Please design one sheet of the inner stator core of a 750 W motor. The stack is 50 mm long and carries twelve wound bobbins, which slide on radially from outside. The sheet must keep twelve teeth evenly spaced until a separate yoke ring is pressed over them.

Radii from the axis: the rotor turns at 23.5 mm and wants a gap of 0.5. Each bobbin has a tunnel 6.7 mm wide and lies between 25.3 and 33.9. The yoke's seats are 6.54 mm wide with their floors at 34.5, and need a light press fit.

One tooth carries up to 0.45 mWb over the full stack, alternating at 250 Hz at rated speed. Peak torque is 8.5 N m. The stack is later moulded into resin. We build 50,000 motors a year.

At 250 Hz thin, low-loss sheet pays, so this is M270-35A, 0.35 mm thick, stamped in a progressive die: bore, interlocks, then the outline.

The teeth are 6.5 mm wide, which leaves the bobbin 0.1 mm a side. Over 50 mm of stack, 0.45 mWb gives 1.4 T. Each tooth ends at 34.525 mm, 0.025 mm beyond the yoke's floor, for the press fit.

The bore is 48 mm. Bridges 0.5 mm thick at the middle of each slot tie the teeth together. They leak some flux: 0.5 x 50 mm at about 2 T is 0.05 mWb in each bridge, a ninth of a tooth's. That is the price of a star that stays in one piece while the bobbins go on. A 0.8 mm shoulder on each side of the tooth, at 25.3 mm, stops the bobbin.

Six half-sheared pegs of 2 mm, on every second tooth, lock each sheet to the next, so the stack needs no weld or glue.

The model, in CadQuery:

```python
"""Star lamination."""

import math
import cadquery as cq

CORE_PRESS = 0.05
SLOTS = 12
STATOR_SHEET = 0.35
BORE_D = 48
BRIDGE = 0.5
BRIDGE_W = 1.5
BRIDGE_FLAT = BORE_D / 2 + BRIDGE
TOOTH_W = 6.5
TOOTH_SEAT = 25.3
TOOTH_END = 34.5
PEG_H = 0.2
STAR_PEG = (2, 30, 6)


def polar(r, degrees):
    return r * math.cos(math.radians(degrees)), r * math.sin(math.radians(degrees))


def lamination(outline, thickness, pegs):
    """One sheet, with pegs above and pits below that lock it to its neighbours."""
    # The die presses each peg 0.01 tight into the next pit; here they are size on size
    # The star has a die of its own: the rotor's sheet is 0.5 thick, and the star's teeth end 0.025 beyond the yoke's floors, so the yoke can't be cut round it
    d, r, count = pegs
    spots = cq.Workplane("XY").polarArray(r, 0, 360, count)
    return (
        outline.extrude(thickness)
        .union(spots.circle(d / 2).extrude(thickness + PEG_H))
        .cut(cq.Workplane("XY").polarArray(r, 0, 360, count).circle(d / 2).extrude(PEG_H))
    )


def around(half, count):
    """A closed outline from the corners of half a pitch, mirrored about x and repeated."""
    pitch = [(x, -y) for x, y in half[::-1]] + half
    out = []
    for k in range(count):
        c, s = polar(1, k * 360 / count)
        out += [(x * c - y * s, x * s + y * c) for x, y in pitch]
    return out


STAR_OUTLINE = around([(TOOTH_END + CORE_PRESS / 2, TOOTH_W / 2), (TOOTH_SEAT, TOOTH_W / 2), (TOOTH_SEAT, TOOTH_W / 2 + 0.8), polar(math.hypot(BRIDGE_FLAT, BRIDGE_W / 2), 180 / SLOTS - math.degrees(math.atan2(BRIDGE_W / 2, BRIDGE_FLAT)))], SLOTS)

star = cq.Workplane("XY").polyline(STAR_OUTLINE).close().moveTo(0, 0).circle(BORE_D / 2)

result = lamination(star, STATOR_SHEET, STAR_PEG)
```
